The upper arm of our robot is a driven cheek with a bridge, closed on the left by the part I need from you. Datum: the bridge's end face; origin on the shoulder axis, x forward, z up. The elbow axis is at z 270.

Two hollow steel stubs seat 7 mm outboard: at the shoulder Ø105 pilot, Ø119 flange, eight M3 on Ø112; at the elbow Ø54, Ø71, six M3 on Ø63. The bridge has M5 threads at (−53, 126), (19, 182), (20, 107), (−20, 95), 4 mm dowels at (−42, 110) and (29, 161), and a Ø32 lead hole at (9, 143).

A cover closes the outside 31 mm out, with M3 screws at (±55, 36) and (±39, 242). A cable bundle, 21 x 13, runs between the stubs and needs tying, as do its connectors. Two earth leads end beside it, each in a lug for an M4 screw. Pins or gauges of 4 mm zero the joints at (74, 25), (64, 254) and (0, 316). In a crash the shoulder stub pulls or pushes with 5 kN along the arm, the elbow stub with 3 kN. 600 a year, indoors.

This is an open tray with many bosses at different heights. It casts in A356 in sand without a core, since every pocket opens to one side, and is then milled from both sides.

The web is 5 mm thick. The narrowest section lies across the shoulder bore, where the pad is 7 mm thick and leaves about 19 mm on each side. There the crash load gives 5,000 / (2 × 19 × 7) = 19 MPa in plain tension, even without the rim. Stiffness matters more, and the rim supplies it: 31 mm high, about 5 mm thick at the root and 4 at the edge. It also carries the cover's posts.

Both stub pads are faced 7 mm from the datum. Of the two bridge dowels, one has a reamed hole and the other a 4 x 5 mm slot that points at the first. The pair then fixes position and angle, without asking for an exact distance between the holes.

Raised posts with M3 threads hold the cable ties, and reamed 4 mm holes in two lugs and in the web serve for zeroing. Two bosses with M4 threads take the earth lugs; their faces and threads must be kept free of paint.

The part in CadQuery (millimetres):

```python
"""Support cheek. y points outboard from the arm's middle; the datum, the bridge's end face, is at y = 56."""

import math
import cadquery as cq

ARM_LENGTH = 270
WALL = 5
THIN_WALL = 4
DRAFT = math.tan(math.radians(1.2))
LEAD = 0.4
PITCHES = {3: 0.5, 4: 0.7}
CLEAR = {5: 5.5}
ZERO_PIN = 4
EARTH_BOSS = 10
ARM_SIDE = [(0, 0, 75), (551, 171, -500), (0, ARM_LENGTH, 59)]
CHEEK_IN, CHEEK_PAD, CHEEK_RIM = 56, 63, 87  # y of the bridge's end face, the stub pads and the rim
ARM_POSTS = [(55, 36), (-55, 36), (39, 242), (-39, 242)]
ARM_LUGS, ARM_LUG_TOP = [(64, 254, 9), (74, 25, 5.5)], 72  # zeroing lugs: x, z, radius
ZERO_3_R = 46
BRIDGE_HOLE = (9, 143, 32)
BRIDGE_SEAT = 62
BRIDGE_BOLTS, BRIDGE_DOWELS = [(-53, 126), (19, 182), (20, 107), (-20, 95)], [(-42, 110), (29, 161)]
DOWEL_SLIDE = 1  # the second dowel stands in a slot of the support cheek that points at the first
ARM_TIES, ARM_BREAK, CLIMB_LEAN = (130, 42), 85, 20  # ties and connectors below the elbow axis, on a line that leans
TIE_POST = 72
BREAK_POST = 67
DECK_2_R = 74
SHOULDER_STUB = (105, 119, 112, 8)  # pilot, od, pcd, count
ELBOW_STUB = (54, 71, 63, 6)
TIE_REACH = 11
DOWEL = (4, 12)
SPOT = 1.5  # cast pads stand this far above their spot faces


def side(y):
    """The workplane of a side view, with x and z as its coordinates; it extrudes inboard."""
    return cq.Workplane("XZ", origin=(0, y, 0))


def polar(r, angle):
    return cq.Vector(r * math.cos(math.radians(angle)), r * math.sin(math.radians(angle)))


def tangents(circles, inset=0):
    """The straight runs between the circles, moved inward by inset."""
    rounds = [(cq.Vector(x, y), r - inset) for x, y, r in circles]
    runs = []
    for (a, ra), (b, rb) in zip(rounds, rounds[1:] + rounds[:1]):
        out = polar(1, math.degrees(math.atan2((b - a).y, (b - a).x) - math.acos((ra - rb) / (b - a).Length)))
        runs.append((a + out * ra, b + out * rb))
    return runs


def outline(circles, y, inset=0):
    """Arcs on the circles, joined by their tangents, and moved inward by inset."""
    runs = tangents(circles, inset)
    path = side(y).moveTo(runs[0][0].x, runs[0][0].y)
    for (_, end), (onward, _) in zip(runs, runs[1:] + runs[:1]):
        path = path.lineTo(end.x, end.y).tangentArcPoint((onward.x, onward.y), relative=False)
    return path.close().val()


def drafted(circles, start, end, inset=0, slope=DRAFT):
    """An outline drawn from y = start to y = end, narrowing by the draft."""
    wires = [outline(circles, start, inset), outline(circles, end, inset + slope * abs(end - start))]
    return cq.Workplane(obj=cq.Solid.makeLoft(wires, True))


def boss(x, z, d, length, slope=2 * DRAFT):
    """A drafted boss that rises from the bridge's end face."""
    return cq.Solid.makeCone(d / 2, d / 2 - slope * length, length, cq.Vector(x, CHEEK_IN, z), cq.Vector(0, 1, 0))


def nearest_wall(x, z):
    """The place on the straight walls, 3 inside the outline, that is nearest to a post."""
    post = cq.Vector(x, z)
    feet = []
    for start, end in tangents(ARM_SIDE, 3):
        run = end - start
        feet.append(start + run * ((post - start).dot(run) / run.dot(run)))
    return min(feet, key=lambda foot: (foot - post).Length)


def climb(below, ahead=0):
    """A place (x, z) on the harness's straight way up the left cheek, or ahead of it."""
    lean = math.radians(CLIMB_LEAN)
    return (
        ahead * math.cos(lean) - below * math.sin(lean),
        ARM_LENGTH - ahead * math.sin(lean) - below * math.cos(lean),
    )


def sunk(points, floor, d):
    """Counterbores or spot faces, given by their floors."""
    return side(floor + SPOT + 1).pushPoints(points).circle(d / 2).extrude(SPOT + 1)


def through(points, y, d):
    """Holes from y through the bridge's end face."""
    return side(y).pushPoints(points).circle(d / 2).extrude(y - CHEEK_IN + 0.3)


def tapped(points, y, d, depth):
    """Blind threads with their core holes."""
    core = side(y).pushPoints(points).circle((d - PITCHES[d]) / 2).extrude(depth + 2.5 * PITCHES[d])
    return side(y).pushPoints(points).circle(d / 2).extrude(depth).union(core)


CHEEK_TIES = [(ARM_TIES[0], TIE_POST), (ARM_TIES[1], TIE_POST), (ARM_BREAK, BREAK_POST)]
CHEEK_EARTHS = [climb(ARM_BREAK - 7 * way, 30) for way in (-1, 1)]

# One cheek of the upper arm: a tray with the posts of its cover
pocket = drafted(ARM_SIDE, CHEEK_RIM, CHEEK_IN + WALL, THIN_WALL + 0.5, 1.3 * DRAFT).faces("<Y").edges().fillet(3)
cheek = drafted(ARM_SIDE, CHEEK_IN, CHEEK_RIM).cut(pocket)
for x, z in ARM_POSTS:
    wall = nearest_wall(x, z)
    cheek = cheek.union(drafted([(x, z, 4.8), (wall.x, wall.y, 2.5)], CHEEK_IN + 1, CHEEK_RIM))

# Cast pads and bosses
for z, d in ((0, 2 * DECK_2_R - 4), (ARM_LENGTH, ELBOW_STUB[1] + 8)):
    cheek = cheek.union(boss(0, z, d, CHEEK_PAD + SPOT - CHEEK_IN))
for x, z in BRIDGE_BOLTS:
    cheek = cheek.union(boss(x, z, 15, BRIDGE_SEAT + SPOT - CHEEK_IN))
for x, z in BRIDGE_DOWELS:
    cheek = cheek.union(boss(x, z, 10, 2 * WALL))
for below, y in CHEEK_TIES:
    cheek = cheek.union(drafted([(*climb(below), 5), (*climb(below + TIE_REACH), 5)], CHEEK_IN, y))
for x, z in CHEEK_EARTHS:
    height = 2 * WALL
    foot = cq.Vector(x, BREAK_POST + SPOT - height, z)
    cheek = cheek.union(
        cq.Solid.makeCone(EARTH_BOSS / 2 + 2 * DRAFT * height, EARTH_BOSS / 2, height, foot, cq.Vector(0, 1, 0))
    )
for x, z, r in ARM_LUGS:
    cheek = cheek.union(boss(x, z, 2 * r, ARM_LUG_TOP - CHEEK_IN, DRAFT))

# The spot face, pilot bore and threads that each hollow stub takes
for (pilot, od, pcd, count), z in ((SHOULDER_STUB, 0), (ELBOW_STUB, ARM_LENGTH)):
    lead = cq.Solid.makeCone(
        pilot / 2, pilot / 2 + LEAD, LEAD, cq.Vector(0, CHEEK_PAD - LEAD, z), cq.Vector(0, 1, 0)
    )
    screws = (
        side(CHEEK_PAD)
        .center(0, z)
        .polarArray(pcd / 2, 180 / count, 360, count)
        .circle(3 / 2)
        .extrude(CHEEK_PAD - CHEEK_IN + 0.3)
    )
    cheek = (
        cheek.cut(sunk([(0, z)], CHEEK_PAD, od + 1))
        .cut(through([(0, z)], CHEEK_PAD, pilot))
        .cut(lead)
        .cut(screws)
    )

# Bridge screws, dowels and motor lead pass
(x1, z1), (x2, z2) = BRIDGE_DOWELS
dowel_slot = (
    side(CHEEK_IN + 2 * WALL)
    .center(x2, z2)
    .slot2D(DOWEL[0] + DOWEL_SLIDE, DOWEL[0], math.degrees(math.atan2(z2 - z1, x2 - x1)))
    .extrude(2 * WALL)
)
cheek = (
    cheek.cut(sunk(BRIDGE_BOLTS, BRIDGE_SEAT, 10))
    .cut(through(BRIDGE_BOLTS, BRIDGE_SEAT, CLEAR[5]))
    .cut(through(BRIDGE_DOWELS[:1], CHEEK_IN + 2 * WALL, DOWEL[0]))
    .cut(dowel_slot)
    .cut(through([BRIDGE_HOLE[:2]], CHEEK_IN + WALL, BRIDGE_HOLE[2]))
)

# Tie screws, cover screws, zeroing holes and earth lugs
for below, y in CHEEK_TIES:
    cheek = cheek.cut(tapped([climb(below + TIE_REACH)], y, 3, 7))
cheek = (
    cheek.cut(tapped(ARM_POSTS, CHEEK_RIM, 3, 7))
    .cut(through([(x, z) for x, z, r in ARM_LUGS], ARM_LUG_TOP, ZERO_PIN))
    .cut(through([(0, ARM_LENGTH + ZERO_3_R)], CHEEK_IN + WALL, ZERO_PIN))
    .cut(sunk(CHEEK_EARTHS, BREAK_POST, EARTH_BOSS + 2))
    .cut(tapped(CHEEK_EARTHS, BREAK_POST, 4, 7.5))
)

result = cheek
```
